The flat deck of an indoor robot has an opening through which technicians reach its circuit boards. Design the cover for it. x is measured from the robot's centre line, y from its wheel axis, rearward positive.

- Opening: x = ±106.5, y = −168.5 to 216.5, corners of 8.5 mm radius.
- Four supports with M4 threads at x = ±97, y = −120 and 160; their tops lie 3 mm below the deck's surface.
- A 1.5 mm rubber mat lies over deck and cover, and must show no bumps.
- Visitors set down bags of 10 kg.
- The robot should stay light enough for two people to lift.
- One per robot, 2,000 a year.

Supports 3 mm below the surface call for a flat 3 mm plate. Aluminium 5052-H32 weighs 0.65 kg at this size, where steel would weigh 1.9. It is laser-cut to 212 × 384 mm, which leaves a gap of 0.5 mm all round that the mat bridges.

A 10 kg bag in the middle is about 100 N on a 280 mm span: 100 × 280 / 4 = 7 N m, or 22 MPa, with some 1.4 mm of sag. Neither harms the plate or the mat.

The four holes are drilled 4.5 mm and countersunk to 9.2 mm, so that M4 heads sit just below the surface and don't print through the rubber. The countersink is 2.35 mm deep and leaves 0.65 mm of straight hole below it.

The model, in build123d:

```python
"""Deck lid."""

from build123d import *

CLEAR = {3: 3.4, 4: 4.5, 5: 5.5, 6: 6.6}  # ISO 273 medium
DECK_LID, DECK_LID_POSTS, LID_SINK = (-106, 106, -168, 216), [(x, y) for x in (-97, 97) for y in (-120, 160)], 9.2  # under the mat
PLATE_T = 3
DOWN = (Align.CENTER, Align.CENTER, Align.MAX)


def level(z):
    return Plane.XY.offset(z)


def outline(points):
    """A polygon through (x, y) or (x, y, corner radius)."""
    with BuildSketch() as shape:
        flat = [p[:2] for p in points]
        turn = sum(a[0] * b[1] - b[0] * a[1] for a, b in zip(flat, flat[1:] + flat[:1]))
        Polygon(*(flat if turn > 0 else flat[::-1]), align=None)
        for p in points:
            if len(p) > 2 and p[2]:
                fillet(shape.vertices().sort_by_distance((p[0], p[1], 0))[0], p[2])
    return shape.sketch


def oblong(x0, x1, y0, y1, radius=0, inset=0):
    return outline([(x, y, radius and radius - inset) for x, y in ((x0 + inset, y0 + inset), (x1 - inset, y0 + inset), (x1 - inset, y1 - inset), (x0 + inset, y1 - inset))])


def prism(plane, sketch, amount, mode=Mode.ADD, both=False):
    extrude(plane * sketch, amount=amount, dir=plane.z_dir, both=both, mode=mode)


def holes(plane, points, diameter, depth):
    """Holes that reach depth to both sides of the plane."""
    with Locations(plane), Locations(*points):
        Cylinder(diameter / 2, 2 * depth, mode=Mode.SUBTRACT)


def sunk_holes(plane, points, diameter, head, depth):
    """Holes with a 90 degree countersink under the plane."""
    holes(plane, points, diameter, depth)
    with Locations(plane), Locations(*points):
        Cone(diameter / 2, head / 2, (head - diameter) / 2, align=DOWN, mode=Mode.SUBTRACT)


with BuildPart() as part:
    prism(Plane.XY, oblong(*DECK_LID, 8), PLATE_T)
    sunk_holes(level(PLATE_T), DECK_LID_POSTS, CLEAR[4], LID_SINK, PLATE_T)

result = part.part
```
